- Job: hold a robot arm's main cable harness still inside the hollow base, below the tube through which it rises.
- Datum: centre of the tube's lower flange face; x left, y back, z up.
- Above: the flange is 98 mm across with a 57 mm bore. Two of its M5 screws, at x ±29.7, y -29.7, may also hold this part.
- Carried: a block clamp, 50 wide, 30 high and 36 deep, with its middle at z -134. Its seat faces back at y -14. Two M6 screws at x ±16.5 pass through it from behind.
- Motion: above the clamp, the harness is twisted ±170° over 760 mm.
- Access: from below until the base is bolted to the floor, then only through a window in its back; nobody can then hold a nut in front of the clamp.
- Dry inside, with some grease and damp.
- 1,500 a year.

The clamp's seat stands square to the flange, so one bend does the job: a foot under the flange and a leg down to the clamp. Steel DC01, 3 mm thick, is laser cut and bent with a 3 mm inner radius, then zinc plated against damp.

The part is 78 mm wide. That leaves 9.3 mm from the foot's hole centres to the edge and backs the clamp's full 50 mm. The foot's two 5.5 mm holes take the flange's own screws, so the base needs no more threads.

The leg's rear face lies at y -14 and ends at z -149, level with the clamp's lower edge. Its two 8.7 mm holes are for M6 clinch nuts. They stay in the sheet, so the clamp can be closed from the window alone.

The part in build123d (millimetres):

```python
"""Base harness bracket. Its origin is the brief's datum, but here x points back and y to the right."""

import math
from collections import namedtuple
from build123d import *

Drilled = namedtuple("Drilled", "name way points d depth recess", defaults=(None,))
Turned = namedtuple("Turned", "outside inside holes", defaults=((), ()))
Bent = namedtuple("Bent", "thickness width path holes notches", defaults=((),))
WAYS = {"+X": (1, 0, 0), "-X": (-1, 0, 0), "+Y": (0, 1, 0), "-Y": (0, -1, 0), "+Z": (0, 0, 1), "-Z": (0, 0, -1)}
SPLAY = 9
LEANS = {"-Y up": -SPLAY, "-Y down": SPLAY, "+Y up": SPLAY, "+Y down": -SPLAY, "+Z back": -SPLAY, "-Z back": SPLAY}
WAYS |= {name: tuple(Vector(WAYS[name[:2]]).rotate(Axis.X, angle)) for name, angle in LEANS.items()}


def face(way, at=(0, 0, 0), turn=0):
    """The plane at a point that looks one way; turn is counted about the positive axis."""
    across = Vector(0, 1, 0) if way[1] == "X" else Vector(1, 0, 0)
    return Plane(at, across.rotate(Axis((0, 0, 0), WAYS["+" + way[1]]), turn), WAYS[way])


def polar(way, at, radius, angle):
    return tuple(round(v, 4) for v in Vector(at) + face(way, at, angle).x_dir * radius)


def circle(way, at, pcd, count, start=0):
    return [polar(way, at, pcd / 2, start + 360 * k / count) for k in range(count)]


CLEAR = {3: 3.4, 4: 4.5, 5: 5.5, 6: 6.6, 8: 9, 10: 11, 12: 13.5}
SLIP = 0.04  # clearance of a pilot, taken off the shaft


def pilot(d):
    """The made spigot for a bore."""
    return d - SLIP


BASE_ROOF = 230
TUBE_PCD = 84
CABLE_TUBE = Turned([(98, 6), (pilot(66), 24), (65.2, 168), (65, 191)], [(57, 191)], [Drilled("flange screws", "-Z", circle("+Z", (0, 0, 0), TUBE_PCD, 4, 45), CLEAR[5], 6)])
CLAMP = (50, 30, 36)
CLAMP_SCREWS = (-16.5, 16.5)
CLINCH_NUT = (11, 4, 8.7, 0.9)
BASE_CLAMP_AT = (0, -14, 90)
TUBE_FOOT = BASE_ROOF - CABLE_TUBE.outside[0][1]
BASE_BRACKET = Bent(3, 78, [(-42, -1.5), (BASE_CLAMP_AT[1] - 1.5, -1.5), (BASE_CLAMP_AT[1] - 1.5, BASE_CLAMP_AT[2] - CLAMP[1] / 2 - TUBE_FOOT)],
                    [(0, 42 - TUBE_PCD / 8 ** 0.5, i * TUBE_PCD / 8 ** 0.5, CLEAR[5]) for i in (-1, 1)] + [(1, TUBE_FOOT - 1.5 - BASE_CLAMP_AT[2], y, CLINCH_NUT[2]) for y in CLAMP_SCREWS])


def outline(corners):
    """A face inside corners (u, v) or (u, v, radius)."""
    points, arcs = [Vector(c[0], c[1]) for c in corners], []
    for k, corner in enumerate(corners):
        here, radius = points[k], corner[2] if len(corner) > 2 else 0
        back, on = (points[k - 1] - here).normalized(), (points[(k + 1) % len(points)] - here).normalized()
        half = math.radians(back.get_angle(on)) / 2
        reach, middle = radius / math.tan(half), radius / math.sin(half) - radius
        arcs.append((here + back * reach, here + (back + on).normalized() * middle, here + on * reach) if radius else (here,))
    edges = []
    for arc, following in zip(arcs, arcs[1:] + arcs[:1]):
        if len(arc) > 1:
            edges.append(Edge.make_three_point_arc(*arc))
        if (following[0] - arc[-1]).length > 1e-5:
            edges.append(Edge.make_line(arc[-1], following[0]))
    return Face(Wire(edges))


def prism(plane, corners, low, high):
    with BuildPart() as part:
        extrude(plane.offset(low) * outline(corners), high - low, dir=plane.z_dir)
    return part.part


def along_y(corners, y0, y1):
    """Corners (x, z), drawn out along y."""
    return prism(Plane.XZ, corners, -max(y0, y1), -min(y0, y1))


spec = BASE_BRACKET

t, path = spec.thickness, [Vector(p) for p in spec.path]
legs = [(b - a).normalized() for a, b in zip(path, path[1:])]
sides = {1: [], -1: []}
for k, point in enumerate(path):
    come, go = legs[max(k - 1, 0)], legs[min(k, len(legs) - 1)]
    turn = come.cross(go).Z
    for side, corners in sides.items():
        at = point + Vector(0, 0, side).cross(come + go) * (t / 2 / (1 + come.dot(go)))
        corners.append((at.X, at.Y, turn and 1.5 * t - side * turn * t / 2))
with BuildPart() as part:
    add(along_y(sides[1] + sides[-1][::-1], -spec.width / 2, spec.width / 2))
    for leg, along, y, d in spec.holes:
        at = path[leg] + legs[leg] * along
        with Locations(Plane((at.X, y, at.Y), z_dir=(-legs[leg].Y, 0, legs[leg].X))):
            Cylinder(d / 2, 2 * t, mode=Mode.SUBTRACT)
    for leg, along, length, depth in spec.notches:
        at = path[leg] + legs[leg] * along
        with Locations(*(Plane((at.X, side * spec.width / 2, at.Y), (0, 1, 0), (-legs[leg].Y, 0, legs[leg].X)) for side in (-1, 1))):
            Box(2 * depth, length, 2 * t, mode=Mode.SUBTRACT)

result = part.part
```
